When a 0.7 kg quadcopter noses over on landing, the front edge of its lower plate hits the ground first and would split. Design a guard for it. The plate is 2.5 mm thick laminate, with its underside 5.5 mm above the floor. Measured forward from the craft's centre, its blunt nose reaches 82 mm in the middle and 80.5 mm at the sides, which are at ±15.8 mm with 3.5 mm corner radii. Two M3 screws at ±13.2 mm, 77.3 mm forward, come up from below into the camera's side plates. Those stand on the plate from 79.8 mm forward back, between 10.7 and 15.7 mm to each side, with 1 mm bevels on their front corners. The craft flies outdoors; 2,000 are needed a year.

The guard has to take knocks without cracking and follow a curved edge, so I mould it in PA6.

A 1.5 mm flange lies under the plate and is clamped by the two screws that are there already. From it a lip rises round the nose, about 2 mm thick in front where the blows land and 0.8 mm at the sides. It ends 1.2 mm above the plate's top, so the laminate's front edge is covered over its full thickness. At the corners, a lip with the plate's own 3.5 mm radius runs into the outer ends of the side plates' bevels by about 0.035 mm. So its inside radius is 2.5 mm, which leaves a gap of 0.2 mm there; that fit must still be checked on the first mouldings. The outside radius is 4.5 mm, which keeps the lip at least 0.7 mm thick round the corner. The gap to the plate is 0.1 mm, and up to 0.5 mm at the corners.

The lower front edge is bevelled by 2 mm at 45 degrees, so that the nose rides up over the ground. The screw holes are 3.4 mm, because nylon swells with moisture. The lip opens upward with no undercut, and its faces have 1 to 2 degrees of draft, so a plain two-part mould will do.

CAD program (CadQuery, mm):

```python
"""Bumper."""

import math
import cadquery as cq

CAGE_X = 13.2
NOSE_SCREW_Y = -77.3
CAGE_SCREW_Y = -62
M3_LOOSE = 3.4  # in nylon, which swells
DRAFT = 1
LOWER_NOSE = [(0, -82, 20), (15.8, -80.5, 3.5)]
BUMPER_EDGE = [(0, -84.2, 20), (16.8, -82, 4.5), (16.8, -73.5, 1.5), (9, -71.5, 3), (0, -74, 8)]
BUMPER_FLANGE, BUMPER_H, BUMPER_PLAY = 1.5, 5.2, 0.1
BUMPER_CHAMFER, BUMPER_LIP_END = 2, -75.5
BUMPER_ROOM_R = 2.5  # tighter than the plate's corner, to clear the camera's side plates


def both_sides(points):
    """Each point, and its twin across the centre line."""
    return [(side * x, y) for x, y in points for side in (1, -1)]


def other_side(corners):
    return [(-x, y, r) for x, y, r in reversed(corners)]


def whole(half):
    """A half outline that starts and ends on the centre line, completed."""
    return [c for c in half if c[0] or c[2]] + other_side([c for c in half if c[0]])


def outline(corners, z=0):
    """A closed wire through the corners at height z, each rounded by its own radius."""
    points = [cq.Vector(x, y, 0) for x, y, _ in corners]
    arcs = []
    for k, (point, (_, _, radius)) in enumerate(zip(points, corners)):
        back, ahead = (points[k - 1] - point).normalized(), (points[(k + 1) % len(points)] - point).normalized()
        half = math.acos(back.dot(ahead)) / 2
        run = radius / math.tan(half)
        middle = point + (back + ahead).normalized() * (radius / math.sin(half) - radius)
        arcs.append((point + back * run, middle, point + ahead * run))
    wire = cq.Workplane("XY", origin=(0, 0, z)).moveTo(arcs[-1][2].x, arcs[-1][2].y)
    for k, (start, middle, end) in enumerate(arcs):
        assert (start - arcs[k - 1][2]).dot(points[k] - points[k - 1]) > 0, f"the radii at {corners[k - 1]} and {corners[k]} overlap"
        wire = wire.lineTo(start.x, start.y)
        if corners[k][2]:
            wire = wire.threePointArc((middle.x, middle.y), (end.x, end.y))
    return wire.close()


NOSE_HOLES = both_sides([(CAGE_X, NOSE_SCREW_Y)])


def bumper_body():
    """The bumper before the room for the plate is taken out; z = 0 is the underside of the lower plate."""
    (_, tip_y, tip_r), (corner_x, corner_y, _) = BUMPER_EDGE[:2]
    top, low = BUMPER_H - BUMPER_FLANGE, -BUMPER_FLANGE
    bevel = [(0, tip_y + BUMPER_CHAMFER, tip_r - BUMPER_CHAMFER), (2 * corner_x, 2 * corner_y - tip_y + BUMPER_CHAMFER, 0), (2 * corner_x, 0, 0), (0, 0, 0)]
    holes = cq.Workplane("XY", origin=(0, 0, low)).pushPoints(NOSE_HOLES).circle(M3_LOOSE / 2).extrude(BUMPER_FLANGE)
    return (
        outline(whole(BUMPER_EDGE), top)
        .extrude(-BUMPER_H, taper=2 * DRAFT)
        .intersect(outline(whole(bevel), low).extrude(BUMPER_H, taper=-45))
        .cut(holes)
    )


def bumper_room():
    top = BUMPER_H - BUMPER_FLANGE
    (_, tip_y, tip_r), (corner_x, corner_y, _) = LOWER_NOSE
    nose = [(0, tip_y - BUMPER_PLAY, tip_r), (corner_x + BUMPER_PLAY, corner_y - BUMPER_PLAY, BUMPER_ROOM_R), (corner_x + BUMPER_PLAY, CAGE_SCREW_Y, 0), (0, CAGE_SCREW_Y, 0)]
    behind_lip = (
        cq.Workplane("YZ")
        .polyline([(BUMPER_LIP_END, 0), (CAGE_SCREW_Y, 0), (CAGE_SCREW_Y, top), (BUMPER_LIP_END - 2, top)])
        .close()
        .extrude(2 * corner_x, both=True)
    )
    return outline(whole(nose)).extrude(top, taper=-DRAFT).union(behind_lip)


result = bumper_body().cut(bumper_room())
```
